- Front, top and upper rear edge of a machine's control console, used by an operator who looks down on it.
- Datum: middle of the front lower edge, on the deck.
- Side cheeks: inner faces 176 mm apart.
- Back cover: 75 mm behind the front. Its upper M4 screws are 189 mm up, 70 mm each side.
- Touch screen: 130 × 104 mm bezel, 119.4 × 92.4 mm body, 28 mm deep. Clamps grip the shell 61 to 65 mm each side of its centre.
- Four controls with M22 necks and 29 mm collars, one with a 34 mm mushroom head. Each reaches 34 mm inside the shell.
- Height up to 230 mm.
- Hands push with up to 100 N. Dry workshop.
- 60 consoles a year.

One strip of 2 mm DC01 with three bends makes the upright front, the leaning screen face, the top and a 22 mm rear lip. No seam crosses the operator's side. It is laser cut, folded, welded to its cheeks and powder coated.

The controls sit on the upright lower part, 38 mm up, so their collars end 13.5 mm below the bend at 66 mm. At 44 mm pitch the mushroom head stays 12.5 mm from the next collar.

Above the bend the face leans back by 17°. At 25° the upper edge of the screen's body would come within 0.1 mm of the back cover. The cut-out is 120 × 93 mm, centred 71 mm up the slope, which keeps the bezel 19 mm from the bend. The shell ends 203 mm up.

Two 5.4 mm holes in the lip take pressed-in M4 nuts for the cover, because 2 mm of sheet holds under three threads.

CAD program (CadQuery, mm):

```python
"""Console shell."""

import math
import cadquery as cq

CLINCH = {4: (5.4, 7.9, 2), 6: (8.7, 11, 4)}  # self-clinching nuts: hole, body, height
CLINCH_HOLE = CLINCH[4][0]
SHEET = 2
CONSOLE_W = 180
CONSOLE_D = 75
CONSOLE_H = 203
CONSOLE_KNEE = 66
CONSOLE_LEAN = 17
CONSOLE_TOP_Y = (CONSOLE_H - CONSOLE_KNEE) * math.tan(math.radians(CONSOLE_LEAN))
CONSOLE_LIP = 22
CONSOLE_SCREW_X = 70
CONSOLE_SCREW_IN = 14
SCREEN_AT = 71
SCREEN_CUTOUT = (120, 93)
SWITCH_HOLE, SWITCH_PITCH, SWITCH_Z = 22.3, 44, 38  # IEC 60947-5-1
SWITCH_X = [SWITCH_PITCH * (k - 1.5) for k in range(4)]
LEAN_SIN, LEAN_COS = math.sin(math.radians(CONSOLE_LEAN)), math.cos(math.radians(CONSOLE_LEAN))
SCREEN = cq.Plane(
    origin=(0, SCREEN_AT * LEAN_SIN, CONSOLE_KNEE + SCREEN_AT * LEAN_COS),
    xDir=(1, 0, 0),
    normal=(0, -LEAN_COS, LEAN_SIN),
)


def fold(line, t, width, r=None):
    """A bent strip, width along x. Its outside follows the line of (y, z), which turns only to the left."""
    r = r or t
    points = [cq.Vector(y, z, 0) for y, z in line]
    normals = [cq.Vector(0, 0, 1).cross(b - a).normalized() for a, b in zip(points, points[1:])]
    inside = [
        p + (m + n) * (t / (1 + m.dot(n)))
        for p, m, n in zip(points, normals[:1] + normals, normals + normals[-1:])
    ]
    outline = [(p.x, p.y) for p in points + inside[::-1]]
    strip = cq.Workplane("YZ").polyline(outline).close().extrude(width / 2, both=True)
    for outer, inner in list(zip(points, inside))[1:-1]:
        for corner, radius in ((outer, r + t), (inner, r)):
            edge = cq.selectors.NearestToPointSelector((0, corner.x, corner.y))
            strip = strip.edges(edge).fillet(radius)
    return strip


CONSOLE_LINE = [
    (CONSOLE_D, CONSOLE_H - CONSOLE_LIP),
    (CONSOLE_D, CONSOLE_H),
    (CONSOLE_TOP_Y, CONSOLE_H),
    (0, CONSOLE_KNEE),
    (0, 0),
]
CONSOLE_SCREWS = [(x, CONSOLE_H - CONSOLE_SCREW_IN) for x in (-CONSOLE_SCREW_X, CONSOLE_SCREW_X)]

screen = (
    cq.Workplane(SCREEN)
    .placeSketch(cq.Sketch().rect(*SCREEN_CUTOUT).vertices().fillet(1))
    .extrude(SHEET + 1, both=True)
)
switches = (
    cq.Workplane("XZ")
    .pushPoints([(x, SWITCH_Z) for x in SWITCH_X])
    .circle(SWITCH_HOLE / 2)
    .extrude(-SHEET)
)
screws = (
    cq.Workplane("XZ", origin=(0, CONSOLE_D, 0))
    .pushPoints(CONSOLE_SCREWS)
    .circle(CLINCH_HOLE / 2)
    .extrude(SHEET)
)

result = fold(CONSOLE_LINE, SHEET, CONSOLE_W - 2 * SHEET).cut(screen).cut(switches).cut(screws)
```
